The rack slides across a small vehicle and steers it through a link. Datum: its link pivot, steering straight; distances run to the right along its axis.

- Guide: a plastic liner, bore 31.9, from 44 to 146. The rack moves 47 mm left and 38 right.
- Drive: an idler above, 10 teeth, module 1.75, 20°, shifted 0.35, face 20. Its axis is at 93.7, 23.6 above the rack's.
- Stop: a fixed Ø5.97 pin from the front at 100, its tip 12.5 from the axis. It must also stop the rack rolling.
- Link: a tongue 10.2 thick on two flanged sleeves, together 12.44 long with Ø13 flanges, clamped by an M6 × 30 bolt and a 6 mm nut.

At stall the pivot takes 250 N along the axis, and up to 225 N across it when fully left. Weight matters. Dusty and greased; 20 a year.

The tooth flanks choose the alloy. At stall the idler presses on about 11 mm of tooth with 266 N; 0.418 × √(266 × 105,600 / (11 × 3)) gives about 390 MPa. That is above 6061's yield and below that of 7075-T6. Steel would weigh nearly three times as much. Hard anodising gives the liner and the idler a wear face.

The body is turned to Ø31.75, for 0.16 mm of running play. Its tail ends 165 mm from the pivot, so 74 mm stays guided when the rack is fully left.

The fork end is 19.5 × 23 mm. Its corners lie 15.1 mm from the axis, so it can follow the body into the liner. The gap is 12.5 mm, for the sleeves.

Twenty-one tooth gaps cover the stroke. On the front a slot 6.1 mm wide and 91 long lets the pin allow 85 mm, and its sides stop the roll.

The part in CadQuery (millimetres):

```python
"""Rack. The origin lies on its axis in the vehicle's centre plane, 100 to the right of the link pivot; X runs to the right, Y to the front, Z up."""

import math
import cadquery as cq

RACK_PIN = 100  # rack's pin left of the centre plane, steering straight
RACK_OUT, RACK_IN = 47, 38  # stroke to the stops: a little over 20 degrees each way
LEAD = 0.4  # lead-in chamfer
FORK_LEAD_L, FORK_LEAD_R = 8, 5.5  # a fork's lead-in runs round its nose, so far back from the pin, and out on this radius
CLEVIS_H, CLEVIS_GAP = 23, 12.5
PIVOT_HOLE, PIVOT_LEAD = 6.1, 0.3
RACK_D, RACK_PLAY = 32, 0.25  # the liner's bore closes by 0.09 when it is pressed in
RACK_TAIL, RACK_ROOT = 65, -52  # ends of the round body
RACK_FORK_W = 19.5
RACK_FLARE, RACK_THROAT = 6.5, -53  # root of the fork
RACK_LAST_GAP, RACK_GAPS = 62, 21
STOP_D, STOP_SLOT_W, STOP_SLOT_DEPTH = 6, 6.1, 4  # keeps the rack from rolling
MODULE, PRESSURE_ANGLE, BACKLASH = 1.75, 20, 0.12
STOP_SLOT_FLOOR = RACK_D / 2 - STOP_SLOT_DEPTH
ALPHA = math.radians(PRESSURE_ANGLE)
TOOTH_PITCH = math.pi * MODULE
PITCH_LINE = RACK_D / 2 - MODULE


def pivot_holes(body, *xs):
    """Through both cheeks of a fork, from below."""
    below = cq.Workplane(cq.Plane((0, 0, -CLEVIS_H / 2), (1, 0, 0), (0, 0, -1)))
    return (
        body.copyWorkplane(below)
        .pushPoints([(x, 0) for x in xs])
        .cskHole(PIVOT_HOLE, PIVOT_HOLE + 2 * PIVOT_LEAD, 90)
    )


def fork_lead_in(width, gap, lead=LEAD):
    """What the lead-in takes off the inner edges of both cheeks. The pin is the origin, and the fork opens toward -X."""
    half, z, out = width / 2, gap / 2, FORK_LEAD_R - lead
    x, y, c = FORK_LEAD_L + out, half + out, out * math.sqrt(0.5)
    path = (
        cq.Workplane("XY")
        .moveTo(x, y)
        .threePointArc((FORK_LEAD_L + c, y - c), (FORK_LEAD_L, half))
        .lineTo(0, half)
        .threePointArc((-half, 0), (0, -half))
        .lineTo(FORK_LEAD_L, -half)
        .threePointArc((FORK_LEAD_L + c, c - y), (x, -y))
    )
    return (
        cq.Workplane("XZ", origin=(0, y, 0))
        .polyline([(x + 2 * lead, z - lead), (x - lead, z - lead), (x - lead, z + 2 * lead)])
        .close()
        .sweep(path)
        .mirror("XY", union=True)
    )


def rack_fork_outline(plane, width, round_end):
    """The rack seen from above (round end) or from behind, with the fork flaring into the body."""
    half, wide = width / 2, RACK_D
    outline = cq.Workplane(plane)
    if round_end:
        c = half * math.sqrt(0.5)
        outline = outline.moveTo(-RACK_PIN - half, 0).threePointArc((-RACK_PIN - c, c), (-RACK_PIN, half))
    else:
        outline = outline.moveTo(nose - 1, 0).lineTo(nose - 1, half)
    return (
        outline.lineTo(RACK_ROOT - RACK_FLARE, half)
        .tangentArcPoint((RACK_FLARE, RACK_FLARE))
        .lineTo(RACK_ROOT, wide)
        .lineTo(RACK_TAIL + 1, wide)
        .lineTo(RACK_TAIL + 1, 0)
        .mirrorX()
    )


nose, flank = -RACK_PIN - RACK_FORK_W / 2, math.tan(ALPHA)
root, mouth = TOOTH_PITCH / 4 - 1.25 * MODULE * flank + BACKLASH / 2, TOOTH_PITCH / 4 + 2 * MODULE * flank + BACKLASH / 2
lead_in = fork_lead_in(RACK_FORK_W, CLEVIS_GAP)

rack = (
    cq.Workplane("YZ", origin=(nose - 1, 0, 0))
    .circle((RACK_D - RACK_PLAY) / 2)
    .extrude(RACK_TAIL - nose + 1)
    .faces(">X")
    .edges()
    .chamfer(LEAD)
)
rack = rack.intersect(rack_fork_outline("XY", RACK_FORK_W, True).extrude(RACK_D, both=True))
rack = rack.intersect(rack_fork_outline("XZ", CLEVIS_H, False).extrude(RACK_D, both=True))

fork_slot = (
    cq.Workplane("XZ", origin=(-RACK_PIN, 0, 0))
    .slot2D(2 * (RACK_THROAT - CLEVIS_GAP / 2 + RACK_PIN) + CLEVIS_GAP, CLEVIS_GAP)
    .extrude(RACK_D, both=True)
)
tooth_gaps = (
    cq.Sketch()
    .push([(RACK_LAST_GAP - k * TOOTH_PITCH, PITCH_LINE) for k in range(RACK_GAPS)])
    .polygon([
        (-root, -1.25 * MODULE),
        (root, -1.25 * MODULE),
        (mouth, 2 * MODULE),
        (-mouth, 2 * MODULE),
        (-root, -1.25 * MODULE),
    ])
)
stop_slot = (
    cq.Workplane("XZ", origin=((RACK_OUT - RACK_IN) / 2, STOP_SLOT_FLOOR, 0))
    .slot2D(RACK_OUT + RACK_IN + STOP_D, STOP_SLOT_W)
    .extrude(-RACK_D)
)
rack = (
    rack.cut(fork_slot)
    .cut(cq.Workplane("XZ").placeSketch(tooth_gaps).extrude(RACK_D, both=True))
    .cut(stop_slot)
    .cut(lead_in.translate((-RACK_PIN, 0, 0)))
)
rack = pivot_holes(rack, -RACK_PIN)

result = rack
```
